Design the boss that holds a fixed roller axle under, or over, the side beam of a tracked vehicle. The datum is the middle of the axle.

- The axle is 20 mm h6 and must slide in by hand, then stay in line.
- A 25 mm spacer ring bears on each end of the boss, at 20.5 mm either side of the datum. End bolts clamp the stack with about 12 kN.
- Two steel supports, each 6.35 mm thick with inner faces 19 mm apart, carry the boss. Their openings will be cut to your outside diameter, which may be up to 36 mm.

One wheel can load the axle with 1.5 kN, 24.5 mm beyond the boss's end, and with 1 kN sideways, 60 mm from the axis. The place is wet and muddy. Quantity: 2,000 a year.

The boss is a plain sleeve, turned from heavy-wall S235 tube, which welds well to steel supports. An outside of 31.75 mm is a stock size, so only the ends and the bore are cut. It leaves a wall of 5.9 mm round the 20 mm bore.

The length is 41 mm, as the spacers demand. The supports' outer faces lie at 15.85 mm from the middle, so 4.65 mm of boss stands out on each side, which gives the fillet welds a place to sit.

Welding pulls the bore out of round, and an h6 axle wouldn't then slide in. The bore is therefore reamed to H7 after the boss is welded in. Until then it is turned to only 19.7 mm, so that the reamer finds metal all round; the program shows the finished 20 mm. All edges have a 0.5 mm chamfer: the inner ones lead the axle in, and the end faces still meet the spacers on a full ring.

The part in FreeCAD (millimetres):

```python
"""Axle boss."""

import FreeCAD as App
import Part
from FreeCAD import Vector

BOSS_D, BOSS_L = 31.75, 41
B6004 = (20, 42, 12, 27)
EDGE = 0.5
AXLE_D = B6004[0]


def section(corners):
    """The half section of a round piece, through (radius, z)."""
    points = [Vector(r, 0, z) for r, z in corners]
    return Part.Face(Part.makePolygon(points + points[:1]))


end, r = BOSS_L / 2, BOSS_D / 2
half = [(r, end - EDGE), (r - EDGE, end), (AXLE_D / 2 + EDGE, end), (AXLE_D / 2, end - EDGE)]
boss = section(half + [(r, -z) for r, z in half[::-1]]).revolve(Vector(0, 0, 0), Vector(0, 0, 1), 360)

result = boss
Part.show(result)
```
